This part closes the rear of a 12 mm bore air cylinder, lets the air in and stops the piston. Distances run inward from its outer face, or out from the bore axis.
- Barrel's face at 12 mm; its 16 mm counterbore ends at 15.2 mm; seals with a 14 x 1 mm O-ring
- Four screws on an 18 mm square: heads 9 mm wide and 5.5 mm high, seated at 5.7 mm and turned from outside; shanks 6.9 mm, threads M7
- A buffer 10.8 mm wide stops at 8.4 mm with up to 500 N; the piston behind it, 11.6 mm wide, reaches 11.7 mm when the buffer is squeezed
- M5 air port at 8 mm, on a face 15.2 mm from the axis
- Locating recess in the outer face, 6 mm H9, 4 mm deep
- Switch slots on the other three sides: floor 9.5 mm out, 6.6 mm wide, 5.6 mm from 13.2 mm out
- 15 bar proof, 20,000 a year, inside a 35 mm square

The slots and the port's land run the full thickness, so the blank is a slice of an extruded 6061-T6 profile, 28.4 mm square. The spigot is then turned, and the pockets, recess and port are milled.

The head pockets are 10 mm wide. The corner radius is 5.2 mm about each screw, so a closed pocket would keep a 0.2 mm wall; I let them run out through the corners. Beside the slots the metal thins to about 0.7 mm, which a hard knock can dent.

The spigot is 15.95 mm across for 1.8 mm and centres the cap. Its tip steps down to 14.5 mm, which leaves the O-ring's 1 mm cord a 0.75 mm gap.

Inside is a 12.4 mm well with its floor at 8.4 mm, wide enough for buffer and piston. The M5 hole stops short of it. A 1.5 mm drilling, set 1.25 mm further in than the port, opens just above the floor.

CAD program (CadQuery, mm):

```python
"""Rear cap."""

import math
import cadquery as cq

CAP_L = 12
CAP_W = 28.4
PITCH = 18  # mounting square at both ends
LAND_H, LAND_W, LAND_FOOT, LAND_R = 1, 8.4, 10, 0.6  # raised land on the port side; its height is that on the caps
PORT_FACE = CAP_W / 2 + LAND_H  # level along caps and barrel, so that a fitting's hexagon swings clear
SLOT_W, SLOT_MOUTH, SLOT_FLOOR = 6.6, 5.6, 9.5  # slots for size 8 proximity switches; floor measured from the axis
LIP_ROOT, LIP_EDGE, SLOT_R = 12.8, 13.2, 0.3
SLOT_ANGLES = (-90, 0, 90)
REGISTER_D, REGISTER_L = 16, 3.2  # 16 H8 counterbore at each end, for a cap's spigot
POCKET_D, POCKET_DEPTH, FINGER_R, CAP_BREAK = 10, 5.7, 0.3, 0.25
SCREW_HOLE, SCREW_HOLE_BREAK = 7.4, 0.1  # ISO 273 fine, for M7; a small break leaves the head its seat
SPIGOT_D, SPIGOT_L, SPIGOT_BREAK = REGISTER_D - 0.05, REGISTER_L - 0.1, 0.1  # centres the cap on the bore
SPIGOT_END = CAP_L + SPIGOT_L
GROOVE_D, GROOVE_W, GROOVE_LEAD = 14.5, 1.4, 0.25  # a step at the spigot's tip, closed by the barrel; squeezes the O-ring by 23%
PILOT_L = REGISTER_L - GROOVE_W
WELL_D, HOLE_BREAK = 12.4, 0.2  # takes the buffer and the end of the piston; the air comes in through its wall
PORT_AT, PORT_THREAD, PORT_CORE = 8, 5, 4.2  # M5 air port
PORT_TAPPED, PORT_DEPTH = 5.5, 7.5  # thread and core hole
DUCT_D, DUCT_AT, DUCT_END = 1.5, PORT_AT + 1.25, WELL_D / 2 - 0.5  # cross drilling, set inward to open above the well's floor
RECESS_D, RECESS_DEPTH, RECESS_BREAK = 6, 4, 0.5  # centring recess 6 H9
RECESS_PILOT, RECESS_POINT = 5.5, 118  # its floor keeps the pilot drill's cone
REAR_STOP = 8.4  # the well's floor, which the rear buffer meets
CORNERS = [(x * PITCH / 2, y * PITCH / 2) for x, y in ((1, 1), (-1, 1), (-1, -1), (1, -1))]


def extrusion(width, length):
    """Rounded square with the port land on -x and a switch slot in each other face."""
    half = width / 2
    land = (
        cq.Workplane("XY")
        .polyline([(-half, -LAND_FOOT / 2), (-half, LAND_FOOT / 2), (-PORT_FACE, LAND_W / 2), (-PORT_FACE, -LAND_W / 2)])
        .close()
        .extrude(length)
    )
    body = (
        cq.Workplane("XY")
        .rect(width, width)
        .extrude(length)
        .edges("|Z")
        .fillet(half - PITCH / 2)
        .union(land)
        .edges("|Z")
        .filter(lambda e: e.Center().x < 0 and abs(e.Center().y) < LAND_FOOT / 2 + 0.1)
        .fillet(LAND_R)
    )
    side = [(SLOT_FLOOR, SLOT_W / 2), (LIP_ROOT, SLOT_W / 2), (LIP_EDGE, SLOT_MOUTH / 2), (width, SLOT_MOUTH / 2)]
    slot = cq.Workplane("XY").polyline([(x, -y) for x, y in side] + side[::-1]).close().extrude(length)
    for angle in SLOT_ANGLES:
        body = body.cut(slot.rotate((0, 0, 0), (0, 0, 1), angle))
    return (
        body.edges("|Z")
        .filter(lambda e: min(abs(e.Center().x), abs(e.Center().y)) < SLOT_W / 2 + 0.1)
        .fillet(SLOT_R)
    )


def is_finger_tip(edge):
    """Whether a head pocket's straight side meets an outer face at this upright edge."""
    x, y = abs(edge.Center().x), abs(edge.Center().y)
    return math.isclose(max(x, y), CAP_W / 2, abs_tol=1e-3) and math.isclose(abs(x - y), POCKET_D / math.sqrt(2), abs_tol=1e-3)


def cap_fingers():
    """The cap's length between the four head pockets, which run out through the corners."""
    pockets = (
        cq.Workplane("XY")
        .polarArray(PITCH / math.sqrt(2) + POCKET_D / 2, 45, 360, 4)
        .slot2D(2 * POCKET_D, POCKET_D)
        .extrude(POCKET_DEPTH)
    )
    return (
        extrusion(CAP_W, POCKET_DEPTH)
        .cut(pockets)
        .edges("|Z")
        .filter(is_finger_tip)
        .fillet(FINGER_R)
        .faces("<Z")
        .edges()
        .chamfer(CAP_BREAK)
    )


def point_length(d, angle):
    """From a drill's tip to its full diameter."""
    return d / 2 / math.tan(math.radians(angle / 2))


def cap_blank():
    """What both caps share: head pockets, screw holes, spigot with its O-ring step, and the air port."""
    flange = (
        extrusion(CAP_W, CAP_L - POCKET_DEPTH)
        .copyWorkplane(cq.Workplane("YX"))
        .pushPoints(CORNERS)
        .cskHole(SCREW_HOLE, SCREW_HOLE + 2 * SCREW_HOLE_BREAK, 90)
        .translate((0, 0, POCKET_DEPTH))
    )
    pilot = (
        cq.Workplane("XY", origin=(0, 0, CAP_L))
        .circle(SPIGOT_D / 2)
        .extrude(PILOT_L)
        .faces(">Z")
        .edges()
        .chamfer(SPIGOT_BREAK)
    )
    step = (
        cq.Workplane("XY", origin=(0, 0, CAP_L))
        .circle(GROOVE_D / 2)
        .extrude(SPIGOT_L)
        .faces(">Z")
        .edges()
        .chamfer(GROOVE_LEAD)
    )
    port = cq.Workplane("ZY", origin=(-PORT_FACE, 0, PORT_AT))
    duct = cq.Workplane("ZY", origin=(-PORT_FACE, 0, DUCT_AT))
    return (
        cap_fingers()
        .union(flange)
        .union(pilot)
        .union(step)
        .copyWorkplane(port)
        .hole(PORT_CORE, PORT_DEPTH)
        .copyWorkplane(port)
        .cskHole(PORT_THREAD, PORT_THREAD + 2 * CAP_BREAK, 90, PORT_TAPPED)
        .copyWorkplane(duct)
        .hole(DUCT_D, PORT_FACE - DUCT_END)
    )


recess_pilot = (
    cq.Workplane("XZ")
    .polyline([
        (0, 0),
        (RECESS_PILOT / 2, 0),
        (RECESS_PILOT / 2, RECESS_DEPTH),
        (0, RECESS_DEPTH + point_length(RECESS_PILOT, RECESS_POINT)),
    ])
    .close()
    .revolve(360, (0, 0), (0, 1))
)

result = (
    cap_blank()
    .copyWorkplane(cq.Workplane("YX"))
    .cskHole(RECESS_D, RECESS_D + 2 * RECESS_BREAK, 90, RECESS_DEPTH)
    .cut(recess_pilot)
    .copyWorkplane(cq.Workplane("XY", origin=(0, 0, SPIGOT_END)))
    .cskHole(WELL_D, WELL_D + 2 * HOLE_BREAK, 90, SPIGOT_END - REAR_STOP)
)
```
